- End wall of a switch box. It carries the handle's pivot, one end of the switch shaft, a latch and a safety slide.
- Positions are (across from centreline, height from the back's outside), in mm.
- The box is 422.6 wide and 220.5 high. Its end has 24 mm flanges on three sides, with pilots for 4.8 mm screws at (±202, 62) and (±202, 171). M6 bolts pass at (±60, 14).
- Pivot, 38 diameter: (0, 78). Shaft, 12 diameter: (138.8, 116). Rivets with 6 mm shanks: (20, 165), (20, 200), (72, 150), (72, 200).
- The shaft enters through this end, late in assembly.
- The door's rim passes 5.2 outside the flanges.
- Jammed, the handle puts 57 N m on the pivot. A 62 mm arm passes it, at 19.5° at worst, to a link 16 inside the wall. A bracket holds the pivot 10.5 further out.
- The switch is for 600 V and the handle is steel. The box is earthed; this end has no earth lead of its own.
- Indoors, dry; 1,000 a year.

The shaft has to slide in along its own axis, so this end must stay open until the mechanism is inside. I make the wall a separate flat plate, held by four screws through 5.5 mm holes, and the two M6 bolts clamp its lower edge.

It is laser-cut from 2 mm DC01 and powder coated, with the bearing and rivet holes left bare: 0.06 mm of powder a side would close a 6.1 mm hole to 5.98, too tight for a 6 mm shank. Powder between wall and box would also leave the wall and the steel handle without a sure earth. So I have a 20 mm circle round each M6 hole masked from the powder on the wall's inner face, and ask the box's designer for the same on the flange it meets; the bolts press the two bare faces together. One cut places every hole, so pivot, shaft, latch and slide keep their distances without a jig.

The plate is itself the bearing. At the link's worst angle the jam gives 57 / (0.062 x sin 19.5°) = 2.8 kN. The overhang raises that at the wall to 2.8 x 26.4 / 10.5 = 7.0 kN, or 92 MPa on 38 x 2 mm. The shaft's hole sees at most 2.8 kN on 12 x 2, 117 MPa. DC01 may yield from 140. The two holes have 0.4 mm play; the rivet holes are 6.1 mm, close enough for the shanks to fill when staked.

The part in CadQuery (millimetres):

```python
"""Handle wall."""

import cadquery as cq

DOOR_W = 432
DEPTH = 222
SHEET = 1.5
WALL = 2
PLAY, DOOR_GAP = 0.2, 3.2
X_OUT = DOOR_W / 2 - SHEET - DOOR_GAP
X_IN = X_OUT - SHEET
RIM = DEPTH - SHEET
CLEAR = 5.5
BOLT_HOLE = 6.6
SIDE_FIX = [(x, z) for x in (-202, 202) for z in (62, 171)]
LATCH_AT = (20, 165)
LATCH_GUIDE = 35
HANGER_FIX = [(-60, 14), (60, 14)]  # for earth, a 20 circle round each stays bare on the inner face (>Z)
AXIS_OUT = 71
AXIS_Z = 116
AXIS_X = X_IN - AXIS_OUT
HANDLE_Z = 78
PIVOT_D = 38
SLIDE_X = 72
SLIDE_RIVETS = (150, 200)
SHAFT_D = 12
SHANK_D = 6
SHANK_HOLE = SHANK_D + 0.1
AXIS = (AXIS_X, AXIS_Z)

result = (
    cq.Workplane("XY")
    .box(2 * X_OUT, RIM, WALL, centered=(True, False, False))
    .edges("|Z")
    .fillet(2)
    .faces(">Z")
    .workplane(origin=(0, 0, WALL))
    .pushPoints(SIDE_FIX)
    .hole(CLEAR)
    .pushPoints(HANGER_FIX)
    .hole(BOLT_HOLE)
    .pushPoints([(0, HANDLE_Z)])
    .hole(PIVOT_D + 2 * PLAY)
    .pushPoints([AXIS])
    .hole(SHAFT_D + 2 * PLAY)
    .pushPoints([LATCH_AT, (LATCH_AT[0], LATCH_AT[1] + LATCH_GUIDE), *[(SLIDE_X, z) for z in SLIDE_RIVETS]])
    .hole(SHANK_HOLE)
)
```
